Officers pick up a small robot with wet gloves by its rear deck, which needs a surface that doesn't slip, on 500 robots a year. Measured from the robot's middle, the deck is 106 mm wide with edges rounded to 5 mm, and runs from a removable panel's recess at y 37.2 to the rear edge at 91.5, with the rear corners cut off from (±53, 82) to (±45, 91.5). These must stay free: a 14 mm button at (24, 75), a 13.6 mm socket cover at (41, 75), its wire's screw at (32.5, 87.5), and a 9 mm screw head at (-24, 73). It lives outdoors in rain and mud.

Grip on a flat, wet deck needs only a thin skin of weatherproof rubber. I cut it from 0.5 mm EPDM sheet with a rule die, which makes outline and hole in one stroke.

It is 96 mm wide, the full flat between the rounded edges, so no border has to bend and peel. It starts at y 38, just clear of the panel's recess, and ends at 90.

Button, socket cover and wire screw all sit in one corner. One notch from (16.5, 67.5) outward frees all three, where separate holes would leave narrow strips to tear. Its inner corner has a 7.5 mm radius centred on the button and clears it by 0.5 mm. The single screw on the other side gets a 10 mm hole. The rear corner on that side is cut off to follow the deck's, and the rest are rounded so that they don't lift.

CAD program (FreeCAD, mm):

```python
"""Deck pad."""

import math

import FreeCAD as App
import Part
from FreeCAD import Vector

BUTTON_AT = (24, 75)
TEST_AT = (-24, 73)
DECK_PAD_W, DECK_PAD_Y, DECK_PAD_T, DECK_PAD_NOTCH = 96, (38, 90), 0.5, 7.5


def rounded(*corners):
    """A polygon through (x, y, corner radius)."""
    points = [Vector(x, y, 0) for x, y, radius in corners]
    arcs = []
    for i, (x, y, radius) in enumerate(corners):
        corner = points[i]
        back = (points[i - 1] - corner).normalize()
        ahead = (points[(i + 1) % len(points)] - corner).normalize()
        half = back.getAngle(ahead) / 2
        setback = radius / math.tan(half)
        middle = (back + ahead).normalize() * (radius / math.sin(half) - radius)
        arcs.append((corner + back * setback, corner + middle, corner + ahead * setback))
    edges = []
    for arc, following in zip(arcs, arcs[1:] + arcs[:1]):
        edges.append(Part.Arc(*arc).toShape())
        edges.append(Part.LineSegment(arc[2], following[0]).toShape())
    return Part.Face(Part.Wire(edges))


def deck_pad_corners():
    """It leaves the corner with the button and the charge socket bare."""
    x, (front, rear), notch = DECK_PAD_W / 2, DECK_PAD_Y, [v - DECK_PAD_NOTCH for v in BUTTON_AT]
    return ((x, front, 2), (x, notch[1], 2), (*notch, DECK_PAD_NOTCH), (notch[0], rear, 2), (5 - x, rear, 2), (-x, rear - 6, 2), (-x, front, 2))


pad = rounded(*deck_pad_corners()).extrude(Vector(0, 0, DECK_PAD_T))
pad = pad.cut(Part.makeCylinder(5, DECK_PAD_T, Vector(*TEST_AT, 0)))

result = pad
Part.show(result)
```
